- Job: holds a cable bundle on the axis of a hollow robot joint, so that the cables twist only below it.
- Datum: the joint's axis; z = 0 is the machined seat on the housing.
- Seat: two M6 threads at (11, −62) and (11, −86). An 80 mm bore surrounds the axis. The seat is the floor of a round recess, 104 mm across about (22, −62) and up to 8 mm deep.
- In that bore a tube 60 mm across turns against the housing. It ends 1 mm below the seat.
- The bundle is 35 mm thick in one joint and 30 in the other, and is held at z = 140 by a lined clip. The larger clip puts the bundle's middle 20.5 mm from the face it is screwed to, and its M6 screw 28.5 mm to the side; the smaller one 18 and 26 mm.
- Allow 100 N sideways at the clip, from cables or a hand.
- 600 a year, two in each robot.

An angle with one bend does this, laser-cut from 4 mm S235.

The upright leg's face is 20.5 mm from the axis, the larger clip's own height, so the 35 mm bundle runs on the axis. The 30 mm one runs 3.5 mm beside it, which lets both joints use the same bracket. The leg is 150 mm tall, with the clip's 6.6 mm hole at x = 28.5, z = 140.

The foot runs out to y = −98, past both screws, where its nearer corner clears the recess's wall by 1.8 mm. Its inner end reaches over the 80 mm bore, and must stay flat there because the tube turns 1 mm beneath. The bend therefore goes upward, with a 4 mm inner radius.

At 53 mm wide, the leg's section modulus is 53 × 4² / 6 = 141 mm³. 100 N at the clip, 136 mm above the foot, gives 96 MPa, well under the steel's 235.

The clip's hole is drilled after bending, so its height is measured from the foot.

The part in CadQuery (millimetres):

```python
"""Cable bracket."""

import cadquery as cq

BASE_BUNDLE = 35
CLIP_SCREW = 11
CLIP_WALL = 3

BRACKET_SCREWS = ((11, -62), (11, -86))
BRACKET_X = (-13, 40)
BRACKET_T, BRACKET_LEG, BRACKET_H, BRACKET_CLIP_Z = 4, BASE_BUNDLE / 2 + CLIP_WALL, 150, 140
BRACKET_CLIP_HOLE = (BASE_BUNDLE / 2 + CLIP_SCREW, BRACKET_CLIP_Z)

back = -BRACKET_LEG - BRACKET_T
middle = sum(BRACKET_X) / 2

bracket = (
    cq.Workplane("YZ", origin=(BRACKET_X[0], 0, 0))
    .polyline([(-98, 0), (-BRACKET_LEG, 0), (-BRACKET_LEG, BRACKET_H), (back, BRACKET_H), (back, BRACKET_T), (-98, BRACKET_T)])
    .close()
    .extrude(BRACKET_X[1] - BRACKET_X[0])
)
for corner, radius in (((-BRACKET_LEG, 0), 2 * BRACKET_T), ((back, BRACKET_T), BRACKET_T)):
    bracket = bracket.edges(cq.selectors.NearestToPointSelector((middle, *corner))).fillet(radius)

base_holes = cq.Workplane("XY").pushPoints(BRACKET_SCREWS).circle(6.6 / 2).extrude(BRACKET_T)
clip_hole = (
    cq.Workplane("XZ", origin=(0, -BRACKET_LEG, 0))  # heights on it run toward -y
    .pushPoints([BRACKET_CLIP_HOLE])
    .circle(6.6 / 2)
    .extrude(BRACKET_T)
)

result = bracket.cut(base_holes).cut(clip_hole)
```
